A laser cutting head moves inside a sheet-metal cover, and this part closes the cover's front. Measure from the middle of its lower edge. Two folded side pieces lie behind it, from 94 to 120 mm to each side, with holes for M4 at 104 mm, at heights of 32, 282 and 532 mm. A lid's underside is at 565 mm. A plastic plaque 240 mm wide is glued on in front, from 354 mm upwards, and needs a flat bed. The operator must see the nozzle and draw out the head's protective window forwards with the cover on. That drawer is up to 68 mm wide and sits 82 mm up when the head is raised. Spatter comes from below, and the cover accelerates at 0.7 g. 300 a year.

The front is flat, so it needs no bend: 2 mm DC01, laser-cut to 238 x 565 mm and powder coated. The side pieces behind it do the stiffening.

For the nozzle and the window drawer I cut an arch into the lower edge, 102 mm wide at the foot, narrowing to a rounded crown 177 mm up. At the drawer's height it is still about 88 mm wide, so the drawer passes with 10 mm to each side. Higher up the sheet stays closed and keeps spatter off the head.

The upper two fixings lie under the plaque, so no screw head may stand out there. I press six M4 studs into the sheet, flush in front, and the nuts go on from behind. All six are the same, and the front stays smooth.

The model, in CadQuery:

```python
"""Hood front. The middle of its lower edge, on the front face, stands at (0, -255, 868); z points up and the front faces -y."""

import cadquery as cq

SHEET = 2
HOOD_Y = (-255, 325)
HOOD_Z = (868, 1435)
NOSE_HALF = 120
ARCH = (102, 72, 1045)
STUD_D = 4


def both(half):
    return -half, half


def grid(us, vs):
    return [(u, v) for u in us for v in vs]


NOSE_MID = 1150
NOSE_Z = [NOSE_MID + z for z in (-250, 0, 250)]
NOSE_STUDS = grid(both(104), NOSE_Z)


def make_hood_front():
    foot, crown, top = ARCH
    low, high = HOOD_Z[0], HOOD_Z[1] - SHEET
    back = (0, HOOD_Y[0] + SHEET, 0)
    arch = (
        cq.Workplane("XZ", origin=back)
        .polyline([(-foot / 2, low), (foot / 2, low), (crown / 2, top), (-crown / 2, top)])
        .close()
        .extrude(SHEET)
        .edges("|Y")
        .edges(">Z")
        .fillet(crown / 2)
    )
    return (
        cq.Workplane("XZ", origin=back)
        .moveTo(0, (low + high) / 2)
        .rect(2 * (NOSE_HALF - 1), high - low)
        .pushPoints(NOSE_STUDS)
        .circle(STUD_D / 2)
        .extrude(SHEET)
        .cut(arch)
    )


result = make_hood_front()
```
